This nut clamps brackets and panels to aluminium framing, and spreads the force without a loose washer. Heights are from the bracket's face, widths about the hole's axis.

- Bolt: M8 x 1.25, class 8.8. Its end stands 7.5 mm high and must reach the nut's top. Thread 6H as delivered.
- Bracket: 9 mm round hole, midway between ribs 19 mm apart and 2 mm high. The bolt may sit 0.5 mm off centre.
- Tool: 13 mm spanner or socket, 25 N m, working above the ribs.
- Clamp force 18 kN, with at most 150 MPa average pressure on the bracket.
- Proof load 31.8 kN (class 8, ISO 898-2).
- Anodised and acrylic faces must not be scored.
- Heated workshop, some condensation; static joints.
- Started by hand, seat side first.
- 5 million a year, at the lowest price.

Height comes first: class 8 wants at least 0.8 d = 6.4 mm, and the bolt allows 7.5 mm, so the nut is 6.5 mm high. Shallow lead-ins at both ends leave about 5.4 mm of full thread.

The 16.4 mm flange has a 16 mm bearing circle. Over the 9 mm hole that gives 18,000 / 137 = 131 MPa, and the rim still clears a rib by 0.8 mm. The seat is plain and the rim's edges are rounded at 0.2 mm, to spare soft faces. The flange thickens at 20° from its 1.6 mm rim towards the hexagon.

The hexagon is 12.85 mm across flats, with 3.1 mm of full corner above the ribs. Its corners are rounded to 14.5 mm because sharp ones do not fill in a die.

At 5 million a year it is cold headed from C10C wire, then pierced, tapped and zinc plated. Cold work must give 220 HV beside the thread; proof load is still to be tested.

The model, in build123d:

```python
"""Flange nut."""

from math import radians, tan
from build123d import *

THREAD = 8
TOP_SINK_D, TOP_SINK_ANGLE = 8.6, 110  # lead-in to DIN 6923 (8 to 8.75 across, 90 to 120 degrees)
MOUTH_R = 0.8  # rounds that lead-in into the top face
SEAT_SINK_D, SEAT_SINK_ANGLE = 8.3, 120  # lead-in of the bearing face, shallow so as to take little thread
HEIGHT = 6.5  # overall, as a DIN 934 nut: lower than the 8 of DIN 6923, but over the 0.8 d that class 8 needs
SPANNER = 13  # ISO 272
ACROSS_FLATS = SPANNER - 0.15  # stays within the 12.73 to 13 of DIN 6923 as formed and plated
ACROSS_CORNERS = 14.5  # 14.38 at least to DIN 6923
SHOULDER_R = 1.1  # rounds the six corners down from the top face
EDGE_R = 0.2  # edges of the flats and of the rim
FLANGE_D = 16.4  # leaves a bearing circle of 16 (15.8 at least to DIN 6923); plain underneath
RIM = 1.6
SLOPE = 20  # 15 to 25 to DIN 6923; the cone runs up into each flat in an arch
ROOT_R = 0.5  # blend from the hexagon into the cone


def cone_z(r):
    """Height of the flange's sloping top at radius r."""
    return RIM + (FLANGE_D / 2 - r) * tan(radians(SLOPE))


with BuildPart() as nut:
    # Round body with its shoulder
    with BuildSketch(Plane.YZ) as body:
        Rectangle(ACROSS_CORNERS / 2, HEIGHT, align=Align.MIN)
        fillet(body.vertices().group_by(Axis.X)[-1].sort_by(Axis.Y)[-1], SHOULDER_R)
    revolve(axis=Axis.Z)

    # Six flats with soft edges
    with BuildSketch():
        RegularPolygon(ACROSS_FLATS / 2, 6, major_radius=False)
    extrude(amount=HEIGHT, mode=Mode.INTERSECT)
    fillet(nut.edges(Select.NEW).filter_by_position(Axis.Z, RIM, HEIGHT), EDGE_R)

    # Conical flange, blended into the flats
    with BuildSketch(Plane.YZ) as flange:
        Polygon((0, 0), (FLANGE_D / 2, 0), (FLANGE_D / 2, RIM), (0, cone_z(0)), align=None)
        fillet(flange.vertices().group_by(Axis.X)[-1], EDGE_R)
    revolve(axis=Axis.Z)
    fillet(nut.edges(Select.NEW), ROOT_R)

    # Threaded hole, countersunk from both faces
    with Locations(Plane.XY.offset(HEIGHT)):
        CounterSinkHole(THREAD / 2, TOP_SINK_D / 2, counter_sink_angle=TOP_SINK_ANGLE)
    fillet(nut.faces().sort_by(Axis.Z)[-1].inner_wires()[0].edges(), MOUTH_R)
    with Locations(-Plane.XY):
        CounterSinkHole(THREAD / 2, SEAT_SINK_D / 2, counter_sink_angle=SEAT_SINK_ANGLE)

result = nut.part
```
